- Front housing of a size 23 stepper motor: bolts it to the machine, holds the front bearing, centres the stator. Depths run back from the mounting face.
- Machine: pilot 38.1 ±0.03, 1.6 high; four 5.2 holes on a 47.14 square; 57 square at most. Screw heads of 8 mm go in behind the flange.
- Bearing: 22 across, from depth 1 to 8; only its outer ring may be touched; the shield inside 19.2 is sunk 0.2. The 8 mm shaft passes through.
- Stator: end face at depth 9, rim 54 h5 for 4.5 mm, then 56. Air gap needs bearing and rim concentric within 0.02.
- Winding: from radius 16.4 to 24.7, but only to 22.5 at the M3 screws, forward to depth 4.9; at eight corners, within 48.5 across, to 3.6.
- Four M3 × 30 cap screws on a 50 circle, on the flange's diagonals; threads start at depth 27 and need 6 mm. Heads stay below the face.
- Loads: 143 N across, 45 N along.
- 20,000 a year.

The shape is a hollow flange with a hub, and 20,000 a year pays for a die, so I cast it in A380, mostly with 1.5° to 2° of draft. The fits are then turned: pilot, 54.01 register and 22 mm pocket. Register and pocket are cut from the same side, which is how they keep within 0.02.

The register lip is 4.3 mm long, 0.2 short of the trimmed rim, so the bell seats on the stator's end face. An undercut clears the stack's sharp edge. The hub leaves 2.5 mm of wall round the bearing. A relief 18 across and 0.5 deep keeps the shoulder off the inner ring, and the shaft hole is 9.

The screw heads sit in counterbores 3.2 deep, 0.2 below the face. Outside the pilot the floor of the well is only 2.5 thick, so it steps up to 4.4 round each counterbore, which would otherwise break through. Behind the square flange the body is round, about 56 across, which leaves the corners free for the machine's screws.

The model, in FreeCAD:

```python
"""Front end bell."""

import math
import FreeCAD as App
import Part
from FreeCAD import Vector

FLANGE = 56.4
FLANGE_T = 5
FLANGE_R = 4.5
MOUNT_PITCH = 47.14
MOUNT_D = 5.2
PILOT_D = 38.1
PILOT_H = 1.6
BODY_D = 56
SHAFT_HOLE = 9
CHAMFER = 0.3
DRAFT = 1.5
TIES = 4
TIE_CIRCLE = 50
TIE_ANGLE = 45
TIE_HOLE = 3.4
COUNTERBORE_D = 6.5
COUNTERBORE_H = 3.2
SHEET = 0.5
FRONT_SHEETS = 9
BAND_FRONT = 13.5
STACK_FRONT = BAND_FRONT - SHEET * FRONT_SHEETS
REGISTER_D = 54
REGISTER_BORE = REGISTER_D + 0.01  # G6 on h5
BEARING_D = 22
BEARING_W = 7
BEARING_GAP = 1  # to the stack's end
FRONT_SHOULDER = STACK_FRONT - BEARING_GAP
FRONT_BEARING = FRONT_SHOULDER - BEARING_W
CORE_DRAFT = 2
CAST_R = 1
STOCK = 0.5  # on faces that are turned
RIM_STOCK = 1.2
SEAM = 0.2  # the lips stop short, so that the bells seat on the stack's ends
FRONT_LIP = FRONT_SHEETS * SHEET - SEAM
UNDERCUT = 0.15  # the sharp edge of the stack clears the corner of the register
ROOM_D = 51.2
BOSS_D = 6.6
BOSS_CIRCLE = 52
HUB_D = 27
FRONT_SEAT = STACK_FRONT
FRONT_RIM = FRONT_SEAT + FRONT_LIP
FRONT_FLOOR = 2.5
FRONT_HUB = FRONT_SHOULDER
FRONT_POCKET = FRONT_BEARING
RELIEF_D = 18  # only the outer ring bears on the shoulder
RELIEF_H = 0.5
LEDGE_H = 4.4  # leaves metal round each counterbore
LEDGE_BOSS_D = 11
WELL_D = 49


def slope(degrees):
    return math.tan(math.radians(degrees))


def turned(point, degrees):
    """A point, turned about the motor's axis."""
    c, s = math.cos(math.radians(degrees)), math.sin(math.radians(degrees))
    return Vector(point.x * c - point.y * s, point.x * s + point.y * c, point.z)


def revolved(points):
    """The half section through (radius, z) points, revolved about Z."""
    corners = [Vector(r, 0, z) for r, z in points]
    face = Part.Face(Part.makePolygon(corners + corners[:1]))
    return face.revolve(Vector(0, 0, 0), Vector(0, 0, 1), 360)


def edges_at(shape, z):
    """The edges that lie at height z."""
    return [e for e in shape.Edges if all(abs(v.Z - z) < 0.01 for v in e.Vertexes)]


TIE_POINTS = [turned(Vector(TIE_CIRCLE / 2, 0, 0), TIE_ANGLE + 360 / TIES * k) for k in range(TIES)]
FLANGE_BACK = FLANGE + 2 * FLANGE_T * slope(DRAFT)


def flange_outline(z, inset=0):
    """The rounded square of the flange at height z, drawn in by its draft."""
    half, r = FLANGE_BACK / 2 - inset, FLANGE_R - inset
    c = half - r
    m = c + r * math.sqrt(0.5)
    edges = []
    for k in range(4):
        a, b, mid, end = [turned(Vector(x, y, z), 90 * k) for x, y in [(half, -c), (half, c), (m, m), (c, half)]]
        edges.append(Part.LineSegment(a, b).toShape())
        edges.append(Part.Arc(b, mid, end).toShape())
    return Part.Wire(edges)


def room_outline(z, d, boss_d, inset=0):
    """The plan of a bell's hollow at height z, drawn in by its draft."""
    r, boss_r, boss_x, corner_r = d / 2, boss_d / 2, BOSS_CIRCLE / 2, 2 * CAST_R
    # the corner's arc touches both the wall and the boss
    reach = r - corner_r
    spread = math.acos((reach**2 + boss_x**2 - (boss_r + corner_r)**2) / (2 * reach * boss_x))
    corner = Vector(reach * math.cos(spread), reach * math.sin(spread), z)
    to_wall = Vector(math.cos(spread), math.sin(spread), 0)
    to_boss = (Vector(boss_x, 0, z) - corner).normalize()
    to_middle = (to_wall + to_boss).normalize()
    wall, middle, foot = [corner + v * (corner_r - inset) for v in (to_wall, to_middle, to_boss)]
    low_wall, low_middle, low_foot = [Vector(p.x, -p.y, p.z) for p in (wall, middle, foot)]
    points = [low_wall, low_middle, low_foot, Vector(boss_x - boss_r - inset, 0, z), foot, middle, wall,
              turned(Vector(r - inset, 0, z), 180 / TIES), turned(low_wall, 360 / TIES)]
    edges = []
    for k in range(TIES):
        p = [turned(point, TIE_ANGLE + 360 / TIES * k) for point in points]
        edges += [Part.Arc(p[i], p[i + 1], p[i + 2]).toShape() for i in (0, 2, 4, 6)]
    return Part.Wire(edges)


def bell_room(top, floor, d=ROOM_D, boss_d=BOSS_D):
    """The hollow of a bell, with a boss for each tie screw."""
    inset = (top - floor) * slope(CORE_DRAFT)
    room = Part.makeLoft([room_outline(top, d, boss_d), room_outline(floor, d, boss_d, inset)], True, True)
    return room.makeFillet(CAST_R, edges_at(room, floor))


def bell_hub(floor, top):
    """The bearing hub as cast, with a radius at its foot."""
    height = top + STOCK - floor
    foot = Part.makeCylinder(HUB_D / 2 + 2 * CAST_R, STOCK, Vector(0, 0, floor - STOCK))
    hub = Part.makeCone(HUB_D / 2 + height * slope(CORE_DRAFT), HUB_D / 2, height, Vector(0, 0, floor))
    hub = hub.fuse(foot).removeSplitter()
    return hub.makeFillet(CAST_R, [e for e in edges_at(hub, floor) if e.Curve.Radius < HUB_D / 2 + CAST_R])


def cored_pocket(pocket, top):
    r, floor = (BEARING_D - STOCK) / 2, pocket + STOCK / 2
    height = top + STOCK - floor
    core = Part.makeCone(r - height * slope(CORE_DRAFT), r, height, Vector(0, 0, floor))
    return core.makeFillet(CAST_R, edges_at(core, floor))


def cored_register(seat, rim):
    r, top = REGISTER_D / 2 - STOCK, rim + RIM_STOCK
    return revolved([(0, seat + STOCK), (r, seat + STOCK), (r + (rim - seat) * slope(2 * CORE_DRAFT), top), (0, top)])


def register_outline(seat, rim):
    """Radius and z of a bell's register, from its mouth down into the undercut at the seat."""
    lip = REGISTER_BORE / 2
    return [(lip + CHAMFER, rim), (lip, rim - CHAMFER), (lip, seat + 3 * UNDERCUT), (lip + UNDERCUT, seat + 2 * UNDERCUT), (lip + UNDERCUT, seat)]


def turned_inside(seat, rim, hub, pocket):
    """What the lathe takes from the open side of a bell: rim, register, seat, hub face and bearing pocket."""
    bore, c = BEARING_D / 2, CHAMFER
    return revolved([(0, pocket), (bore, pocket), (bore, hub - c), (bore + c, hub), (HUB_D / 2 + 1, hub), (HUB_D / 2 + 1, seat), *reversed(register_outline(seat, rim)),
                     (BODY_D, rim), (BODY_D, rim + 2 * RIM_STOCK), (0, rim + 2 * RIM_STOCK)])


def front_casting():
    top = FRONT_RIM + RIM_STOCK
    # its root radius runs out at the sides of the flange
    body = Part.makeCone(BODY_D / 2 + (FRONT_RIM - FLANGE_T) * slope(DRAFT), BODY_D / 2 - RIM_STOCK * slope(DRAFT),
                         top - FLANGE_T, Vector(0, 0, FLANGE_T))
    body = body.fuse(Part.makeCylinder(FLANGE, STOCK, Vector(0, 0, FLANGE_T - STOCK))).removeSplitter()
    body = body.makeFillet(CAST_R, [e for e in edges_at(body, FLANGE_T) if e.Curve.Radius < BODY_D])
    body = body.common(Part.makeLoft([flange_outline(FLANGE_T), flange_outline(FLANGE_T + top, top * slope(DRAFT / 2))], True, True))

    flange = Part.makeLoft([flange_outline(FLANGE_T), flange_outline(-STOCK, (FLANGE_T + STOCK) * slope(DRAFT))], True, True)
    pilot_r = PILOT_D / 2 + STOCK
    pilot_boss = Part.makeCone(pilot_r - PILOT_H * slope(2 * CORE_DRAFT), pilot_r, PILOT_H, Vector(0, 0, -STOCK - PILOT_H))
    casting = flange.fuse(body).removeSplitter()
    casting = casting.fuse(pilot_boss).removeSplitter()
    casting = casting.cut(cored_register(FRONT_SEAT, FRONT_RIM))
    casting = casting.cut(bell_room(FRONT_SEAT + STOCK, LEDGE_H))
    casting = casting.cut(bell_room(LEDGE_H, FRONT_FLOOR, WELL_D, LEDGE_BOSS_D))
    casting = casting.fuse(bell_hub(FRONT_FLOOR, FRONT_HUB)).removeSplitter()
    return casting.cut(cored_pocket(FRONT_POCKET, FRONT_HUB))


pilot, c = PILOT_D / 2, CHAMFER
bell = front_casting()
bell = bell.cut(revolved([(0, -PILOT_H), (pilot - c, -PILOT_H), (pilot, c - PILOT_H), (pilot, 0), (FLANGE, 0), (FLANGE, -3), (0, -3)])).removeSplitter()
bell = bell.makeChamfer(c, [e for e in edges_at(bell, 0) if e.Vertexes[0].Point.Length > pilot + 1])
bell = bell.cut(turned_inside(FRONT_SEAT, FRONT_RIM, FRONT_HUB, FRONT_POCKET))

bell = bell.cut(Part.makeCylinder(RELIEF_D / 2, RELIEF_H, Vector(0, 0, FRONT_POCKET - RELIEF_H)))
bell = bell.cut(Part.makeCylinder(SHAFT_HOLE / 2, FRONT_POCKET + 2 * PILOT_H, Vector(0, 0, -2 * PILOT_H)))
for x in (-MOUNT_PITCH / 2, MOUNT_PITCH / 2):
    for y in (-MOUNT_PITCH / 2, MOUNT_PITCH / 2):
        bell = bell.cut(Part.makeCylinder(MOUNT_D / 2, FRONT_RIM + 1, Vector(x, y, -1)))
for point in TIE_POINTS:
    bell = bell.cut(Part.makeCylinder(COUNTERBORE_D / 2, COUNTERBORE_H, point))
    bell = bell.cut(Part.makeCylinder(TIE_HOLE / 2, FRONT_RIM, point))

result = bell.removeSplitter()
Part.show(result)
```
